When a pile turner tips back, up to 1,000 kg of paper lies on this wall, sheet edges down, while air blown through it loosens the sheets.

Datum is the wall's centre, y across and z along its height.
- Air chambers are closed by the wall's rear: one 620 x 1,860 mm at the centre, and four of 280 x 790 mm at y ±525, z ±535.
- Ribs in the chambers support the wall at y 0, ±175 and ±525; chamber sides also support it.
- Air should reach sheets along most of the pile's height.
- Steel strips, 30 mm wide, are welded to the wall's rear behind the air openings. Their 2 mm nozzles meter the air; beyond the largest sheet, 1,040 mm wide, the strips are blank.
- A ruler arm passes through from behind, 120 mm high and centred on z 0. It travels between y −782 and y −462.
- Platforms pass 7 mm in front of the wall and open to 2,040 mm. Side structure leaves 1,768 mm of width.
- The wall is shaken in use. 20 a year.

The wall is a smooth table with air openings, backed by ribs. I laser cut it from 3 mm DC01 and fold a 45 mm flange along each long edge for stiffness. It is 1,430 mm wide and 2,030 mm high.

The slots run along the pile's height, in eight rows at 175 mm pitch. That puts the rows at y ±87.5, ±262.5, ±437.5 and ±612.5, between the supports. The sheet beside a slot reaches at most about 82 mm from a rib. With the pile's weight on 1.04 x 1.55 m, bending there is only some 14 MPa.

Each row has four slots, 360 x 12 mm, with round ends. The four inner rows get a fifth, 270 mm long, at mid-height. The outer rows don't, because the side chambers stop 140 mm from the middle. The rows at y ±612.5 lie beyond the largest sheet, where the strips are blank, so their eight slots give no air; they and the blank strips can be left out.

The ruler's way is 140 mm high and runs from y −450 out through the flange. It leaves 10 mm above and below the arm and 12 mm at the end of its travel.

CAD program (FreeCAD, mm):

```python
"""Back wall. Here x runs along its height (the brief's z) and y across; the front face lies at z 0, and the flanges point to the rear, along +z."""

import FreeCAD as App
import Part
from FreeCAD import Vector

BEND_R = {2: 2.5, 3: 4, 4: 5}  # inner radius by sheet thickness
WALL_HALF = 715
BACK_WALL_T = 3
BACK_WALL_HEIGHT = 2030
BACK_WALL_RETURN = 45
SLOT_PITCH, SLOT_ROWS, SLOT_WIDTH, SLOT_LENGTH, SLOT_Z = 175, 8, 12, 360, (-725, -340, 340, 725)
MIDDLE_SLOT, ROW_Y = 270, [(k - (SLOT_ROWS - 1) / 2) * SLOT_PITCH for k in range(SLOT_ROWS)]
ARM_SLOT = (-450, 70)  # inner end and half height of the way for the ruler
CENTRE_BOX = (1860, 620)


def block(half, bottom, top, r):
    """A block over the full height of the wall, its two long bottom edges rounded."""
    box = Part.makeBox(BACK_WALL_HEIGHT, 2 * half, top - bottom, Vector(-BACK_WALL_HEIGHT / 2, -half, bottom))
    edges = [e for e in box.Edges if abs(e.CenterOfMass.x) < 1e-6 and abs(e.CenterOfMass.z - bottom) < 1e-6]
    return box.makeFillet(r, edges)


def channel(t, width, leg):
    """A folded sheet with its flanges along +z."""
    outer = block(width / 2, 0, leg, BEND_R[t] + t)
    inner = block(width / 2 - t, t, leg + 10, BEND_R[t])
    return outer.cut(inner)


def slot(x, y, length, width):
    """A cutter for a round-ended slot along x, centred on (x, y)."""
    r, z = width / 2, -1
    x0, x1 = x - length / 2 + r, x + length / 2 - r
    a, b = Vector(x0, y - r, z), Vector(x1, y - r, z)
    c, d = Vector(x1, y + r, z), Vector(x0, y + r, z)
    wire = Part.Wire([
        Part.LineSegment(a, b).toShape(),
        Part.Arc(b, Vector(x1 + r, y, z), c).toShape(),
        Part.LineSegment(c, d).toShape(),
        Part.Arc(d, Vector(x0 - r, y, z), a).toShape(),
    ])
    return Part.Face(wire).extrude(Vector(0, 0, BACK_WALL_T + 2))


part = channel(BACK_WALL_T, 2 * WALL_HALF, BACK_WALL_RETURN)

cutters = [slot(z, y, SLOT_LENGTH, SLOT_WIDTH) for y in ROW_Y for z in SLOT_Z]
cutters += [slot(0, y, MIDDLE_SLOT, SLOT_WIDTH) for y in ROW_Y if abs(y) < CENTRE_BOX[1] / 2]

arm = Part.makeBox(2 * ARM_SLOT[1], ARM_SLOT[0] + WALL_HALF + 30, BACK_WALL_RETURN + 20,
                   Vector(-ARM_SLOT[1], -WALL_HALF - 30, -10))
upright = [e for e in arm.Edges if e.BoundBox.ZLength > BACK_WALL_RETURN]
cutters.append(arm.makeFillet(10, upright))

result = part.cut(cutters)
Part.show(result)
```
